A glass-handling fork hangs on a robot's tool flange by a welded steel bracket. This piece is the bracket's seat for the fork's cross beam.

Datum: the flange face and its centre line, with x pointing away from the robot.
- It joins a foot plate, 230 mm wide, whose front face is at x = 15.
- Two 10 mm gussets stand under it, centred 104 mm either side of the middle.
- The beam is 200 mm wide, from x = 0 to 200, and lies flat on top. Six M10 threads in it are at x = 55, 110 and 165, 80 mm either side of the middle. The screws come from below.
- Fork and glass weigh 58 kg, centred about 0.5 m from the flange. Allow double for acceleration.
- Keep it light. Washed-down plant, painted.
- 1,000 a year.

The load bends the seat with 2 x 58 x 9.81 x 0.5 = 570 N m. Between the first and last screw rows, 110 mm apart, that is 5.2 kN, or 2.6 kN on each of two M10 screws. They carry it easily, so the plate mainly has to stay flat and weld well.

It is 10 mm S235, the same thickness as the gussets, cut by laser. It measures 175 x 230 mm: as wide as the foot, and from the foot's face to x = 190, just short of the beam's far edge. The six holes are 11 mm, which leaves the welded bracket room to line up with the beam.

The screw heads lie on the gussets' side. With 16 mm heads there is 11 mm between head and gusset.

The middle carries little, since load passes from the screws to the gussets beside them. A 95 x 100 mm window there saves 0.75 kg. Its corners have 8 mm radii, so cracks have no sharp corner to start from.

The part in CadQuery (millimetres):

```python
"""Adapter back. x and y are the flange's. z = 0 is the underside, where the gussets stand, 92 mm above the flange's centre line; the beam lies on z = 10."""

import cadquery as cq

CLEARANCE = {3: 3.4, 4: 4.5, 5: 5.5, 6: 6.6, 8: 9, 10: 11, 12: 13.5, 16: 17.5}  # ISO 273, medium


def grid(us, vs):
    return [(u, v) for u in us for v in vs]


def oblong(u0, v0, u1, v1, thickness):
    return (
        cq.Workplane("XY", origin=((u0 + u1) / 2, (v0 + v1) / 2, 0))
        .rect(u1 - u0, v1 - v0)
        .extrude(thickness)
    )


ADAPTER_HALF = 115
ADAPTER_FOOT = 15
ADAPTER_HEIGHT = 190
PLATE = 10
BACK_HOLES = grid((55, 110, 165), (-80, 80))
BACK_WINDOW = oblong(55, -50, 150, 50, PLATE).edges("|Z").fillet(8)

sheet = oblong(ADAPTER_FOOT, -ADAPTER_HALF, ADAPTER_HEIGHT, ADAPTER_HALF, PLATE)
holes = cq.Workplane("XY").pushPoints(BACK_HOLES).circle(CLEARANCE[10] / 2).extrude(PLATE)

result = sheet.cut(holes).cut(BACK_WINDOW)
```
